- Floor of a clockwork car's motor. Datum: arbor axis at the floor's upper face; x along the axle, z up.
- Upright pivots: 3.0 mm at (0, 0); 1.4 at (0.60, -16.24), which tips up to 14° about this foot; 2.0 at (6.05, -23.40).
- Rotor pivot: 1.2 mm, axis through (0, -26.7), its top leaning 12° toward -y. Its heel stands 0.45 mm below the datum along that axis.
- Axle at y -23.4, z -6.9: 2.0 mm at the left side, 2.4 at the right, where its collar and lugs stand at x 10.8 and 10.2.
- Lid: underside at z 11.5, 0.5 thick, 21.5 wide, y -32.7 to 16.8, notched 3.2 wide at x ±5.5 at both ends.
- Spring strip, z 0.5 to 6.5, hooks on at the rear and pulls there with 77 N mm about the arbor. Its coils must not touch the 4.6 mm pinion on the 1.4 pivot.
- Indoors, handled bare. 50,000 a year.

One piece has to locate five shafts and tie to the lid, so I fold it from 0.5 mm stainless 304, which needs no plating. A progressive die pierces, trims and flanges it, and a multi-slide raises the end walls.

The walls set the 11.5 mm gap. Their four 3 mm tabs pass the lid's notches and fold over it. The side flanges run down into pointed ears for the axle, with at least 1.8 mm of metal round each hole. The right ear's 0.5 mm leaves 0.1 mm of float between collar and lugs.

Pivot holes are 0.1 mm over size. The tipping shaft's hole is also 0.2 mm oval. The rotor's foot runs in a tongue bent down 12°, so its hole is square to the shaft.

A slot in the rear wall takes the spring's hook. A tab 3.8 mm wide, lanced up to 4.3 mm, keeps the coils off the pinion.

CAD program (CadQuery, mm):

```python
"""Bottom plate. Floor of the motor with both end walls, the axle ears, and a guard that keeps the coils off the second pinion."""

import math
import cadquery as cq

SHEET, BEND_R = 0.5, 0.5
HALF_W, GAP = 10.75, 11.5
FRONT_Y, REAR_Y = -32.7, 16.8  # outer faces of the end walls
WALL_HALF, WALL_NOTCH = 10.5, 1.8
FLANGE_H, FLANGE_END, FLANGE_R = 3.5, 17.4, 1.2
AXLE_Y, AXLE_Z = -23.4, -6.9
EAR_TIP_Z, EAR_R, EAR_BACK_Y = -12, 2.3, -14.5
TAB_X, TAB_W, TAB_L, TAB_R = 5.5, 3, 2.8, 0.2
PLAY = 0.1
HOOK_SLOT = (1.7, 3.25)  # takes the spring's outer hook
GUARD_AT, GUARD_TURN, GUARD_W, GUARD_H = (3.8, -14.6), 33, 3.8, 4.3
RELIEF, K_FACTOR = 0.7, 0.38
WINDOW_AT, WINDOW = (-5.5, -23), (4, 6)
SLIT = 0.8
FOOT_ROOT = -24.2
FOOT_HALF = 1.8
FOOT_CORNER = 0.5
MODULE = 0.5
MAIN_Z = 58
LEAVES = 7
SECOND_Z = 27
PINION_Z = 9
THIRD_Z = 24
THIRD_T = 0.4
THIRD_LEVEL = 7.2
PIVOT_D = 1.4
FOOT_D = 1.2
SHAFT_D = 2
FOOT_FLOAT = 0.2
ARBOR_D = 3
ROTOR_Y = -26.7
ROTOR_TILT = 12
ROTOR_EASE = 0.02
AXLE_D = 2
AXLE_BODY = 2.4


def polar(length, angle):
    return cq.Vector(length * math.cos(math.radians(angle)), length * math.sin(math.radians(angle)))


def bearing(a, b):
    return math.degrees(math.atan2(b.y - a.y, b.x - a.x))


def centres(z1, z2):
    return MODULE * (z1 + z2) / 2


OUTER_R = BEND_R + SHEET
FLAT_HALF = HALF_W - OUTER_R
TILT = math.radians(ROTOR_TILT)
ROTOR = cq.Plane(origin=(0, ROTOR_Y, 0), xDir=(1, 0, 0), normal=(0, -math.sin(TILT), math.cos(TILT)))


def rotor_at(z):
    """Where the leaning rotor crosses a level of the frame."""
    return cq.Vector(0, ROTOR_Y - z * math.tan(TILT))


MESH = rotor_at(THIRD_LEVEL + THIRD_T / 2)
THIRD = cq.Vector(math.sqrt((centres(THIRD_Z, LEAVES) + ROTOR_EASE) ** 2 - (AXLE_Y - MESH.y) ** 2), AXLE_Y)
FIRST_STEP, SECOND_STEP = centres(MAIN_Z, LEAVES), centres(SECOND_Z, PINION_Z)
SPREAD = math.acos((FIRST_STEP ** 2 + THIRD.Length ** 2 - SECOND_STEP ** 2) / (2 * FIRST_STEP * THIRD.Length))
SECOND = polar(FIRST_STEP, bearing(cq.Vector(), THIRD) - math.degrees(SPREAD))
SLOT_TURN = bearing(SECOND, THIRD) - 90
FOOT_HOLE = FOOT_D + PLAY
EAR_HOLES = {-1: AXLE_D + PLAY, 1: AXLE_BODY + PLAY}

# on the root of the guard's bend, x into its window
GUARD = cq.Plane(origin=(*GUARD_AT, 0), xDir=polar(1, GUARD_TURN), normal=(0, 0, 1))
GUARD_WINDOW = (BEND_R + K_FACTOR * SHEET) * math.pi / 2 + GUARD_H - BEND_R
TONGUE_ZONE = (BEND_R + K_FACTOR * SHEET) * TILT
TAB_RISE = SHEET - TAB_R

middle = BEND_R + SHEET / 2
front, back = FRONT_Y + OUTER_R, REAR_Y - OUTER_R


def lower_flange(side, hole):
    """The side flange with its pointed ear."""
    x = side * (HALF_W - SHEET / 2)
    flange = (
        cq.Workplane("YZ", origin=(x - SHEET / 2, 0, 0))
        .polyline([
            (front, -OUTER_R), (AXLE_Y, EAR_TIP_Z), (EAR_BACK_Y, -FLANGE_H),
            (FLANGE_END, -FLANGE_H), (FLANGE_END, -OUTER_R), (back, -OUTER_R),
        ])
        .close()
        .moveTo(AXLE_Y, AXLE_Z)
        .circle(hole / 2)
        .extrude(SHEET)
    )
    for y, z, radius in (
        (AXLE_Y, EAR_TIP_Z, EAR_R),
        (EAR_BACK_Y, -FLANGE_H, 1),
        (FLANGE_END, -FLANGE_H, FLANGE_R),
        (FLANGE_END, -OUTER_R, 0.5),
    ):
        flange = flange.edges(cq.selectors.NearestToPointSelector((x, y, z))).fillet(radius)
    return flange


def end_wall(y):
    """An end wall above its bend, without the tabs; y is the middle of the sheet."""
    side = [(FLAT_HALF, BEND_R), (FLAT_HALF, WALL_NOTCH), (WALL_HALF, WALL_NOTCH), (WALL_HALF, GAP)]
    return (
        cq.Workplane("XZ", origin=(0, y + SHEET / 2, 0))
        .polyline(side + [(-x, z) for x, z in side[::-1]])
        .close()
        .extrude(SHEET)
        .edges("|Y and (not <Z)")
        .fillet(0.25)
    )


def tab():
    """A round-ended tab on top of a wall; it folds toward -x over the top plate."""
    bend_x, top = -SHEET / 2 - TAB_R, TAB_RISE + TAB_R + SHEET
    return (
        cq.Workplane("XZ", origin=(0, TAB_W / 2, 0))
        .moveTo(SHEET / 2, 0)
        .lineTo(SHEET / 2, TAB_RISE)
        .radiusArc((bend_x, top), -(TAB_R + SHEET))
        .lineTo(bend_x - TAB_L, top)
        .lineTo(bend_x - TAB_L, top - SHEET)
        .lineTo(bend_x, top - SHEET)
        .radiusArc((-SHEET / 2, TAB_RISE), TAB_R)
        .lineTo(-SHEET / 2, 0)
        .close()
        .extrude(TAB_W)
        .edges("|Z and <X")
        .fillet(0.45 * TAB_W)
    )


# floor with the bends of the side flanges
plate = (
    cq.Workplane("XZ", origin=(0, back, 0))
    .moveTo(-HALF_W, -OUTER_R)
    .radiusArc((-FLAT_HALF, 0), OUTER_R)
    .lineTo(FLAT_HALF, 0)
    .radiusArc((HALF_W, -OUTER_R), OUTER_R)
    .lineTo(HALF_W - SHEET, -OUTER_R)
    .radiusArc((FLAT_HALF, -SHEET), -BEND_R)
    .lineTo(-FLAT_HALF, -SHEET)
    .radiusArc((-HALF_W + SHEET, -OUTER_R), -BEND_R)
    .close()
    .extrude(back - front)
)
for side, hole in EAR_HOLES.items():
    plate = plate.union(lower_flange(side, hole))

# end walls
for y, way in ((front, -1), (back, 1)):
    bend = (
        cq.Workplane("YZ", origin=(-FLAT_HALF, 0, 0))
        .moveTo(y, 0)
        .radiusArc((y + way * BEND_R, BEND_R), -way * BEND_R)
        .lineTo(y + way * OUTER_R, BEND_R)
        .radiusArc((y, -SHEET), way * OUTER_R)
        .close()
        .extrude(2 * FLAT_HALF)
    )
    plate = plate.union(bend).union(end_wall(y + way * middle))

hook_slot = (
    cq.Workplane()
    .box(HOOK_SLOT[1] - HOOK_SLOT[0], 2 * OUTER_R, GAP + OUTER_R, centered=(True, False, False))
    .translate((sum(HOOK_SLOT) / 2, back, -OUTER_R))
)
plate = plate.cut(hook_slot)

for x in (-TAB_X, TAB_X):
    for y, way in ((FRONT_Y + SHEET / 2, -1), (REAR_Y - SHEET / 2, 1)):
        plate = plate.union(tab().rotate((0, 0, 0), (0, 0, 1), 90 * way).translate((x, y, GAP)))

# holes for the arbor and the pivots
second_slot = SECOND + polar(FOOT_FLOAT / 2, SLOT_TURN)
holes = (
    cq.Workplane()
    .circle((ARBOR_D + PLAY) / 2)
    .moveTo(second_slot.x, second_slot.y)
    .slot2D(FOOT_FLOAT + PIVOT_D + PLAY, PIVOT_D + PLAY, SLOT_TURN)
    .moveTo(THIRD.x, THIRD.y)
    .circle((SHAFT_D + PLAY) / 2)
    .extrude(-SHEET)
)
window = (
    cq.Workplane(origin=(*WINDOW_AT, -SHEET))
    .rect(*WINDOW)
    .extrude(SHEET)
    .edges("|Z")
    .fillet(0.4)
)
plate = plate.cut(holes).cut(window)

# guard, bent up out of its window
guard_window = cq.Workplane(GUARD).moveTo(GUARD_WINDOW / 2, 0).rect(GUARD_WINDOW, GUARD_W).extrude(-SHEET)
reliefs = (
    cq.Workplane(GUARD)
    .pushPoints([(0.5, side * (GUARD_W + RELIEF) / 2) for side in (-1, 1)])
    .slot2D(1.2 + RELIEF, RELIEF)
    .extrude(-SHEET)
)
guard = (
    cq.Workplane(GUARD)
    .transformed(rotate=(90, 0, 0))
    .moveTo(0, -SHEET)
    .radiusArc((OUTER_R, BEND_R), -OUTER_R)
    .lineTo(OUTER_R, GUARD_H)
    .lineTo(BEND_R, GUARD_H)
    .lineTo(BEND_R, BEND_R)
    .radiusArc((0, 0), BEND_R)
    .close()
    .extrude(GUARD_W / 2, both=True)
)
plate = plate.cut(guard_window).cut(reliefs).union(guard)

# tongue for the rotor's foot, bent down square to the leaning rotor
bend_centre = cq.Vector(FOOT_ROOT, -OUTER_R)
inner = bend_centre + polar(BEND_R, 90 + ROTOR_TILT)
outer = bend_centre + polar(OUTER_R, 90 + ROTOR_TILT)
# where the middle of the tongue leaves its bend, in the frame of the rotor
start = ROTOR.toLocalCoords(cq.Vector(0, (inner.x + outer.x) / 2, (inner.y + outer.y) / 2))

eye = FOOT_ROOT - TONGUE_ZONE - start.y
window_end = eye - FOOT_HALF - SLIT
foot_window = (
    cq.Workplane()
    .box(2 * (FOOT_HALF + SLIT), FOOT_ROOT - window_end, SHEET, centered=(True, False, False))
    .translate((0, window_end, -SHEET))
    .edges("|Z and >Y")
    .fillet(SHEET / 2)
    .edges("|Z and <Y")
    .fillet(FOOT_CORNER + SLIT)
)
foot_bend = (
    cq.Workplane("YZ", origin=(-FOOT_HALF, 0, 0))
    .moveTo(FOOT_ROOT, -SHEET)
    .radiusArc((inner.x, inner.y), -BEND_R)
    .lineTo(outer.x, outer.y)
    .radiusArc((FOOT_ROOT, 0), OUTER_R)
    .close()
    .extrude(2 * FOOT_HALF)
)
blade = (
    cq.Workplane()
    .box(2 * FOOT_HALF, FOOT_HALF + start.y, SHEET, centered=(True, False, True))
    .translate((0, -FOOT_HALF, start.z))
    .edges("|Z and <Y")
    .fillet(FOOT_CORNER)
    .faces(">Z")
    .workplane(origin=(0, 0, 0))
    .hole(FOOT_HOLE)
)
tongue = foot_bend.union(blade.val().moved(ROTOR.location))
plate = plate.cut(foot_window).union(tongue)

result = plate
```
